- Two of these carry the pins by which a tiltrotator's S60 coupler picks up an attachment.
- Pins: 480 apart, axes 200 above the base plate. Each is 60 in diameter between the cheeks, with 46 mm ends that pass into them and are welded there.
- The coupler fills the 340 mm between the cheeks and comes down from above.
- The base plate is 800 long. Gussets stand outside at ±160 from the middle, 78 high.
- Loads for the whole attachment: 30 kN hanging; 30 kNm of tilt, which pulls up on one cheek and presses down on the other; 7 kNm of rotation, which pushes the pins sideways.
- Ballast and rough coupling knock against it.
- 24 a year.

Tilt is the worst case. Cheeks 365 apart between their mid-planes share 30 kNm as 82 kN each, so one pin eye takes 41 kN, or about 49 kN with its share of the weight.

In 25 mm S355 the eye's bearing pressure is 49,000 / (46 x 25) = 43 MPa. The thinnest wall around the hole is 19 mm, and its two shear planes see about 52 MPa. Rotation pushes each pin end sideways with about 7 kN, 200 mm up, which bends the plate by less than 40 MPa.

The holes are 46.4, so the pin's 46 mm ends enter freely and its 60 mm body meets the inner face. A horn rounded to 50 surrounds each hole, and the edge dips between them. The foot spreads to 750 for a long weld. All of it is one laser cut.

The part in build123d (millimetres):

```python
"""Adapter cheek, drawn flat: x counts from its middle, and y is height, counted from 1070 below the base plate's top."""

from build123d import *

T20 = 20
T25 = 25
TUBE = 100
BEAM_Z = 930
BEAM_TOP = BEAM_Z + TUBE
COUPLER_END = 46
COUPLER_X = 240
COUPLER_Z = 1270
BASE_Z = BEAM_TOP + 2 * T20


def outline(*corners):
    """A polygon through corners (x, y) or (x, y, radius)."""
    with BuildSketch() as sketch:
        Polygon(*[c[:2] for c in corners], align=None)
        for x, y, radius in (c for c in corners if len(c) == 3):
            fillet(sketch.vertices().sort_by_distance((x, y, 0))[0], radius)
    return sketch.sketch


def symmetric(*half):
    """The outline of which these corners are the half at +x."""
    return outline(*half, *[(-c[0], *c[1:]) for c in reversed(half) if c[0]])


def holes(diameter, places):
    with BuildSketch() as sketch:
        with Locations(*places):
            Circle(diameter / 2)
    return sketch.sketch


CUT = Mode.SUBTRACT


def plate(shape, thickness, *cutouts):
    """A flat plate from z = 0 up, less its holes and windows."""
    with BuildPart() as part:
        with BuildSketch():
            add(shape)
            for cutout in cutouts:
                add(cutout, mode=CUT)
        extrude(amount=thickness)
    return part.part


shape = symmetric((375, BASE_Z), (375, 1105, 20), (292, 1185, 50), (296, 1352, 50), (150, 1266, 110))

result = plate(shape, T25, holes(COUPLER_END + 0.4, [(-COUPLER_X, COUPLER_Z), (COUPLER_X, COUPLER_Z)]))
```
